Thirteen steel film frames slide into a wafer cassette from the front. This part closes the rear and stops them. Heights are from the bench, widths from the cassette's centre plane.

1. The frames' straight rear edges, 125 mm long, must stop in the plane of the cassette's rear faces. Their undersides lie 33 to 153 mm up, at 10 mm pitch.
2. The frames weigh 55 N together and may push backward at 3 g: 165 N.
3. A cross bar ends in that plane, 172 to 182 mm up, with M3 threads 176 mm up at ±29 and ±170 mm.
4. The sides' outer faces are at ±194.5 mm. The sides reach the plane only below 23 mm and above 168.5 mm, and need tying together there. Each has an M3 thread at ±191.5 mm, 9 mm up.
5. A 55 x 9 mm tag plate mounts behind, centred 25.5 mm up, with 3.4 mm holes at ±22.5 mm.
6. Nothing may rise above 183 mm. Mass should be low.
7. 1,500 a year, washed in deionised water.

Everything this part touches in front lies in one plane, so a flat piece is enough. It is laser-cut from 4 mm 6061-T6, then drilled, tapped and anodised.

Two uprights, 11 mm wide and 58 mm between centres, meet each frame's 125 mm edge at two places and keep it square. A screw at the head of each upright passes load directly into the cross bar. I estimate about 100 MPa at 165 N, against a yield of 240 MPa; this is still to be tested. In 3 mm sheet the stress would rise by (4/3)², to nearly 180 MPa. The window corners have 6 mm radii to ease the stress where bars meet.

A full plate would weigh 389 x 178 x 4 mm x 2.7 g/cm³ = 0.75 kg. Three windows and an open foot remove about four fifths of that. The 10 mm outer columns remain, because they bridge the openings in the sides. Their legs run down to the lower screws.

The lower rail is 9 mm high, like the tag plate, and has two M3 threads for it.

CAD program (FreeCAD, mm):

```python
"""Rear frame. Lies on its rear face: y up, z to the front."""

import FreeCAD as App
import Part
from FreeCAD import Vector

WIDTH = 389
HALF = WIDTH / 2
CLEAR = {2.5: 2.9, 3: 3.4, 4: 4.5}
SIDE_T = 10
WEB_T = 6
STEP_H = 4
DECK = 182
RIB_TIP = HALF - SIDE_T
BAR_SCREW_Z = 176
FRAME_T, FRAME_R = 4, 6
FRAME_RAIL_Z, FRAME_RAIL_H, FRAME_HEAD = 21, 9, 173
UPRIGHT_X, UPRIGHT_W = 29, 11
FRAME_SCREW_XS = (-170, -UPRIGHT_X, UPRIGHT_X, 170)
LEG_SCREW_Z = 9
TAG_SCREW_X = 22.5
TAG_Z = FRAME_RAIL_Z + FRAME_RAIL_H / 2
TAG_SCREWS = [(s * TAG_SCREW_X, TAG_Z) for s in (-1, 1)]
FRAME_SCREWS = [(x, BAR_SCREW_Z) for x in FRAME_SCREW_XS] + [(s * (HALF - WEB_T / 2), LEG_SCREW_Z) for s in (-1, 1)]


def rounded_opening(left, right, bottom, top):
    box = Part.makeBox(right - left, top - bottom, FRAME_T, Vector(left, bottom, 0))
    upright = [e for e in box.Edges if e.BoundBox.ZLength > FRAME_T / 2]
    return box.makeFillet(FRAME_R, upright)


sill = FRAME_RAIL_Z + FRAME_RAIL_H
near, far = UPRIGHT_X - UPRIGHT_W / 2, UPRIGHT_X + UPRIGHT_W / 2

frame = Part.makeBox(WIDTH, DECK - STEP_H, FRAME_T, Vector(-HALF, STEP_H, 0))
cuts = [rounded_opening(-RIB_TIP, RIB_TIP, -FRAME_RAIL_Z, FRAME_RAIL_Z)]
for left, right in ((-RIB_TIP, -far), (-near, near), (far, RIB_TIP)):
    cuts.append(rounded_opening(left, right, sill, FRAME_HEAD))
for x, y in FRAME_SCREWS:
    cuts.append(Part.makeCylinder(CLEAR[3] / 2, FRAME_T, Vector(x, y, 0)))
for x, y in TAG_SCREWS:
    cuts.append(Part.makeCylinder(3 / 2, FRAME_T, Vector(x, y, 0)))

result = frame.cut(cuts)
Part.show(result)
```
